Compound gear that idles on a servo's output shaft at a different speed from the shaft. Heights are from the deck.
- Shaft: Ø1.47 mm from 1.55 mm up to the output wheel's underside at 3.65 mm, with an R0.2 fillet there. The shaft can drop by 0.1 mm and must not pinch the gear.
- Below it, a fixed bronze neck, Ø1.8 mm, ends at 1.45 mm. The gear rests there, and must stay centred before the shaft is put through from above.
- Driven at 5.7 mm centres by a 10-tooth pinion, module 0.2, 20°, shift +0.4. That pinion's own wheel ends at 1.0 mm.
- Drives a 44-tooth wheel, module 0.2, shift −0.4, on the same centres, from 2.3 to 3.4 mm.
- 20 mN m at stall, 1,064 rpm free.
- Yearly need: 50,000.

Between the wheels at 1.0 and 2.3 mm there is room for a 0.8 mm face with 0.25 mm above and below, so the wheel runs from 1.25 to 2.05 mm. The tooth sum of 57 gives it 47 teeth, and the pinion 13.

The shaft makes the bore large, 1.5 mm. The pinion's root circle is 2.26 mm, so 0.38 mm of rim remains. That is too little for a joint, and wheel and pinion are moulded together in 42CrMo4 and hardened.

A tapered recess, 0.2 mm deep, drops over the bronze neck and keeps the gear centred until the shaft arrives. The gear is 2.2 mm long and ends at 3.45 mm, so 0.1 mm is still free when the shaft has dropped. The 0.2 mm chamfer at the top guides the shaft in and clears its fillet.

CAD program (CadQuery, mm):

```python
"""Second gear; origin under its wheel, 1.25 mm above the deck. A recess centres it on the bronze neck until the shaft comes through from above."""

from math import acos, cos, pi, radians, sin, tan
import cadquery as cq


class Mesh:
    def __init__(self, module, pinion, wheel, face, shift, tip_cut):
        self.module = module
        self.pinion = pinion
        self.wheel = wheel
        self.face = face
        self.shift = shift
        self.tip_cut = tip_cut


HIGH_SEAM = 18.3
LEAD_IN = 0.3
CLEAR = 0.1
MESH = [Mesh(0.2, 9, 45, 0.8, 0.3, 0.05), Mesh(0.2, 10, 47, 0.8, 0.4, 0.05), Mesh(0.2, 13, 44, 1.1, 0.4, 0.05), Mesh(0.3, 8, 30, 2.4, 0.4, 0.1)]
BACKLASH = 0.015
GEAR_GAP = 0.25
THRUST_PLAY = 0.1
SHIM_T = 0.2
PINION_CHAMFER = 0.2
WHEEL_Z = [HIGH_SEAM + SHIM_T + GEAR_GAP * k + sum(m.face for m in MESH[:k]) for k in range(4)]
WHEEL_TOP = WHEEL_Z[3] + MESH[3].face
STACK_TOP = WHEEL_TOP + GEAR_GAP
GEAR_L = [WHEEL_Z[2] - WHEEL_Z[0], WHEEL_Z[3] - WHEEL_Z[1] - THRUST_PLAY - CLEAR, STACK_TOP - WHEEL_Z[2]]
STEM_BORE = 1.5
NECK_D = 1.8
NECK_SEAT = 0.2


def polar(r, angle):
    return r * cos(angle), r * sin(angle)


def tip_d(module, teeth, shift, tip_cut=0.0):
    return module * (teeth + 2 + 2 * shift - 2 * tip_cut)


def gear_outline(module, teeth, shift, tip_cut=0.0):
    """Involute teeth of 20 degrees, the first on +X."""
    alpha = radians(20)
    base, tip = module * teeth / 2 * cos(alpha), tip_d(module, teeth, shift, tip_cut) / 2
    root = module * (teeth / 2 + shift - 1.25)
    start = max(base, root)

    def half(r):
        at = acos(base / r)
        return (pi / 2 + 2 * shift * tan(alpha) - BACKLASH / module) / teeth + tan(alpha) - alpha - tan(at) + at

    middle = start + 0.4 * (tip - start)
    step, foot = 2 * pi / teeth, half(start)
    outline = cq.Workplane("XY").moveTo(*polar(root, -foot))
    for a in (k * step for k in range(teeth)):
        if root < start:
            outline = outline.lineTo(*polar(start, a - foot))
        outline = (
            outline.threePointArc(polar(middle, a - half(middle)), polar(tip, a - half(tip)))
            .threePointArc(polar(tip, a), polar(tip, a + half(tip)))
            .threePointArc(polar(middle, a + half(middle)), polar(start, a + foot))
        )
        if root < start:
            outline = outline.lineTo(*polar(root, a + foot))
        outline = outline.threePointArc(polar(root, a + step / 2), polar(root, a + step - foot))
    return outline.close()


def wheel_outline(m):
    return gear_outline(m.module, m.wheel, -m.shift)


def pinion_outline(m):
    return gear_outline(m.module, m.pinion, m.shift, m.tip_cut)


def lead_in(d, size=LEAD_IN):
    """The chamfer at the mouth of a hole that runs toward +Z."""
    return cq.Solid.makeCone(d / 2 + size, d / 2, size)


def cluster(k, bore, turn=0.0):
    """The wheel of mesh k and the pinion of the next, moulded in one piece round a core pin; turn sets the pinion's teeth."""
    wheel = wheel_outline(MESH[k]).extrude(MESH[k].face)
    pinion = pinion_outline(MESH[k + 1]).extrude(GEAR_L[k]).rotate((0, 0, 0), (0, 0, 1), turn)
    pin = cq.Workplane("XY").circle(bore / 2).extrude(GEAR_L[k])
    return wheel.union(pinion).cut(pin)


result = (
    cluster(1, STEM_BORE)
    .cut(lead_in(NECK_D + 2 * CLEAR, NECK_SEAT))
    .cut(lead_in(STEM_BORE, PINION_CHAMFER).moved(cq.Location((0, 0, GEAR_L[1]), (180, 0, 0))))
)
```
